- Purpose: hold a laser scanner at a fixed height inside a robot's front cover.
- Datum: the steel deck's top face, under the scanner's middle; y rearward.
- Scanner: 45 g, base 39 x 39 mm, M3 threads in its underside at (-14, -14) and (14, 14). Its beam lies 25 mm over its base and must lie 87.5 mm over the deck.
- Deck: pressed-in M4 nuts at (±54, 0), reached from above.
- Already on the deck: a screw head with washer at (0, -20), 24 mm across and 6.4 mm high.
- Overhead: outside x = ±40, a plastic ledge slopes down toward the front. It is 66 mm over the deck at y = -23.
- Load: the scanner's weight, and bumps of 21 m/s².
- Indoor use; 600 a year.

The beam height fixes the seat: 87.5 - 25 = 62.5 mm over the deck. The load is about 1 N in a bump, so stiffness and simple making decide, not strength.

A hat section does it in one piece: two feet, two legs and a level top, laser-cut from 2 mm S235, bent four times and powder-coated. The legs stand 84 mm apart inside, which puts the feet over the nuts at ±54 mm and leaves the screw head on the deck free between them.

The stand is 46 mm long, so the 39 mm scanner base rests wholly on it. Its front top edge stays about 3 mm under the ledge.

Two 3.4 mm holes on a diagonal match the scanner's threads, and the screws go in from below on the bench. The finished unit is then lowered onto the deck and held by two M4 screws through 4.5 mm holes, which a driver reaches from above, outside the legs.

The part in build123d (millimetres):

```python
"""Scanner stand.

The origin lies 165 mm behind the scanner's middle and 109.5 mm under the deck's top face.
"""

from build123d import *

CLEAR = {3: 3.4, 4: 4.5, 5: 5.5, 6: 6.6, 8: 8.4, 10: 10.5}  # clearance holes


def both(*points):
    """The points, each with its mirror image across the middle."""
    return [(s * p[0], *p[1:]) for p in points for s in (-1, 1)]


def grid(at, dx, dy):
    """The corners of a rectangle about a point."""
    return [(at[0] + i * dx / 2, at[1] + j * dy / 2) for j in (-1, 1) for i in (-1, 1)]


FRONT_SEAM_Z = 112
PUCK_SLOT_Z = (192, 202)
LIP_T = 2.5
SCANNER_Y = -165
SCANNER_BEAM = 25
SCANNER_PITCH = 28
SCANNER_STAND, STAND_FOOT, STAND_T = (42, 46), 20, 2
SCANNER_Z = sum(PUCK_SLOT_Z) / 2 - SCANNER_BEAM  # the beam passes midway between the two heights in PUCK_SLOT_Z
FRONT_DECK_Z = FRONT_SEAM_Z - LIP_T


def polygon(points, radius=0.0):
    with BuildSketch(mode=Mode.PRIVATE) as outline:
        with BuildLine():
            Polyline(*points, close=True)
        make_face()
        if radius:
            fillet(outline.vertices(), radius)
    return outline.sketch


def folded(line, t, r):
    """The section of a sheet of thickness t that lies to the left of a line of points, bent to the inside radius r."""
    points = [Vector(*p) for p in line]
    ways = [(b - a).normalized() for a, b in zip(points, points[1:])]
    lefts = [Vector(-w.Y, w.X) for w in ways]
    mitres = [lefts[0], *[(a + b) / (1 + a.dot(b)) for a, b in zip(lefts, lefts[1:])], lefts[-1]]
    other = [p + m * t for p, m in zip(points, mitres)]
    with BuildSketch(mode=Mode.PRIVATE) as cut:
        add(polygon([*points, *reversed(other)]))
        for k in range(1, len(points) - 1):
            inner, outer = (other[k], points[k]) if ways[k - 1].cross(ways[k]).Z > 0 else (points[k], other[k])
            fillet(cut.vertices().sort_by_distance(inner)[0], r)
            fillet(cut.vertices().sort_by_distance(outer)[0], r + t)
    return cut.sketch


def along_y(sketch, y0, y1):
    """A section in x and z, drawn out along y."""
    with BuildPart(mode=Mode.PRIVATE) as solid:
        extrude(Plane.XZ.offset(-y0) * sketch, y1 - y0, dir=(0, 1, 0))
    return solid.part


def holes(points, d, z, depth=12.0):
    """Upright holes through a sheet that lies at z."""
    return [Pos(x, y, z - depth / 2) * Solid.make_cylinder(d / 2, depth) for x, y in points]


def stand_screws(size, y):
    return both((size[0] + STAND_FOOT / 2 + STAND_T, y))


def scanner_screws():
    return grid((0, SCANNER_Y), SCANNER_PITCH, SCANNER_PITCH)[::3]


def hat(size, y, deck, top):
    """A stand whose feet rest on the deck."""
    x, length = size
    foot, under = x + STAND_FOOT + STAND_T, top - STAND_T
    line = [(-foot, deck), (-x, deck), (-x, under), (x, under), (x, deck), (foot, deck)]
    with BuildPart(mode=Mode.PRIVATE) as stand:
        add(along_y(folded(line, STAND_T, STAND_T), y - length / 2, y + length / 2))
        add(holes(stand_screws(size, y), CLEAR[4], deck), mode=Mode.SUBTRACT)
    return stand.part


with BuildPart() as stand:
    add(hat(SCANNER_STAND, SCANNER_Y, FRONT_DECK_Z, SCANNER_Z))
    add(holes(scanner_screws(), CLEAR[3], SCANNER_Z), mode=Mode.SUBTRACT)

result = stand.part
```
